A prosthetic socket stands on a steel alignment pyramid above the knee. This part joins the two and lets a prosthetist set the angle. Three are needed a year.

Heights are from the pyramid's base:
- Below: a dome of 25 mm radius, centred 11 mm under the base. The four-sided head rises from 12 to 22 mm. It is 17.2 mm square at the top, rounded to 19.6 mm across, and its faces are undercut 14 degrees.
- Above: a flat socket plate at 25 mm, with four M6 threads on a 36 mm square. Their button heads, 10.5 mm across, sit on the underside of this part.
- The socket must tilt and turn at least 5 degrees each way, then lock.
- Load: 1,130 N down with 170 Nm of bending.
- Indoor use, next to clothing.

The angle has to be adjustable yet lock hard, so the part sits on the dome with a matching spherical seat. Four M8 set screws press square on the pyramid's undercut faces, which draws the seat down as they tighten. Each has about 9 mm of thread.

The bore is 25 mm at the seat and flares to 31 mm, so the pyramid's head has room for 7 degrees of tilt. Turning comes from four arc slots, 6.6 mm wide and 7 degrees each way, in a 52 mm square plate 4.5 mm thick.

The round body is 46 mm across and would foul the M6 heads. Flats 39 mm apart on the diagonals clear them by 0.5 mm or more.

I turn the seat, body and bore from 7075-T6 in line with each other, then mill the plate, slots and flats. The alloy keeps it light and is strong enough for the M8 threads.

CAD program (FreeCAD, mm):

```python
"""Receiver."""

import math
import FreeCAD as App
import Part
from FreeCAD import Vector

CLEAR = {2: 2.4, 2.5: 2.9, 3: 3.4, 4: 4.5, 5: 5.5, 6: 6.6, 10: 11}
DOME_R = 25
DOME_CENTRE = -11
PYRAMID_H = 22
PYRAMID_TOP = 17.2
UNDERCUT = 14
SEAT_R = 17
RECEIVER_BORE = 25
SET_H = 17.6
RECEIVER_FLARE = (31, 19)  # the bore widens to this size at this height, so that the socket tilts 7 degrees each way
ADAPTER_SQUARE, ADAPTER_PLATE, ADAPTER_LOW, ADAPTER_HIGH, RECEIVER_D = 36, 52, 20.5, 25, 46  # four-hole socket adapter
TOE_OUT, RECEIVER_WAIST = 7, 39  # its slots turn the leg so far each way; across the flats that clear the screws' heads

Z = Vector(0, 0, 1)


def dome_height(r):
    return DOME_CENTRE + math.sqrt(DOME_R ** 2 - r ** 2)


SEAT_H = dome_height(SEAT_R)
SET_TIPS = [
    App.Placement(Vector(0, 0, 0), App.Rotation(Z, a))
    * App.Placement(
        Vector(PYRAMID_TOP / 2 - (PYRAMID_H - SET_H) * math.tan(math.radians(UNDERCUT)), 0, SET_H),
        App.Rotation(Vector(0, 1, 0), 90 + UNDERCUT),
    )
    for a in range(0, 360, 90)
]


def half(*points):
    """Half section (radius, z) of a round piece."""
    corners = [Vector(x, 0, z) for x, z in points]
    return Part.Face(Part.makePolygon(corners + corners[:1]))


def seat(part_top):
    """The room in a receiver: the dome's seat and the flared bore round the pyramid."""
    r, wide = RECEIVER_BORE / 2, RECEIVER_FLARE[0] / 2
    middle = (r + SEAT_R) / 2
    start, end = Vector(r, 0, dome_height(r)), Vector(SEAT_R, 0, SEAT_H)
    arc = Part.Arc(start, Vector(middle, 0, dome_height(middle)), end).toShape()
    lines = Part.makePolygon([
        end,
        Vector(0, 0, SEAT_H),
        Vector(0, 0, part_top),
        Vector(wide, 0, part_top),
        Vector(wide, 0, RECEIVER_FLARE[1]),
        start,
    ])
    return Part.Face(Part.Wire([arc] + lines.Edges))


def arc_slot(radius, start, end, width, z, height):
    """A round-ended slot along an arc about the Z axis, between two angles."""
    def polar(r, angle):
        t = math.radians(angle)
        return Vector(r * math.cos(t), r * math.sin(t), z)

    w = width / 2
    inner, outer, middle = radius - w, radius + w, (start + end) / 2
    start_tip = polar(radius, start) + Vector(0, 0, -z) + polar(w, start - 90)
    end_tip = polar(radius, end) + Vector(0, 0, -z) + polar(w, end + 90)
    wire = Part.Wire([
        Part.Arc(polar(outer, start), polar(outer, middle), polar(outer, end)).toShape(),
        Part.Arc(polar(outer, end), end_tip, polar(inner, end)).toShape(),
        Part.Arc(polar(inner, end), polar(inner, middle), polar(inner, start)).toShape(),
        Part.Arc(polar(inner, start), start_tip, polar(outer, start)).toShape(),
    ])
    return Part.Face(wire).extrude(Vector(0, 0, height))


r = RECEIVER_D / 2
part = half((0, SEAT_H), (r - 1, SEAT_H), (r, SEAT_H + 1), (r, ADAPTER_LOW), (0, ADAPTER_LOW)).revolve(Vector(0, 0, 0), Z, 360)
waist = Part.makeBox(RECEIVER_WAIST, RECEIVER_WAIST, ADAPTER_LOW, Vector(-RECEIVER_WAIST / 2, -RECEIVER_WAIST / 2, 0))
waist.rotate(Vector(0, 0, 0), Z, 45)
part = part.common(waist)

thickness = ADAPTER_HIGH - ADAPTER_LOW
plate = Part.makeBox(ADAPTER_PLATE, ADAPTER_PLATE, thickness, Vector(-ADAPTER_PLATE / 2, -ADAPTER_PLATE / 2, ADAPTER_LOW))
plate = plate.makeFillet(7, [e for e in plate.Edges if e.BoundBox.ZLength > thickness / 2])
for a in range(45, 360, 90):
    plate = plate.cut(arc_slot(ADAPTER_SQUARE / math.sqrt(2), a - TOE_OUT, a + TOE_OUT, CLEAR[6], ADAPTER_LOW, thickness))

part = part.fuse(plate).removeSplitter()
part = part.cut(seat(ADAPTER_HIGH).revolve(Vector(0, 0, 0), Z, 360))
for tip in SET_TIPS:
    hole = Part.makeCylinder(8 / 2, 19, Vector(0, 0, 20 - 19))
    part = part.cut(hole.transformed(tip.toMatrix()))

result = part.removeSplitter()
Part.show(result)
```
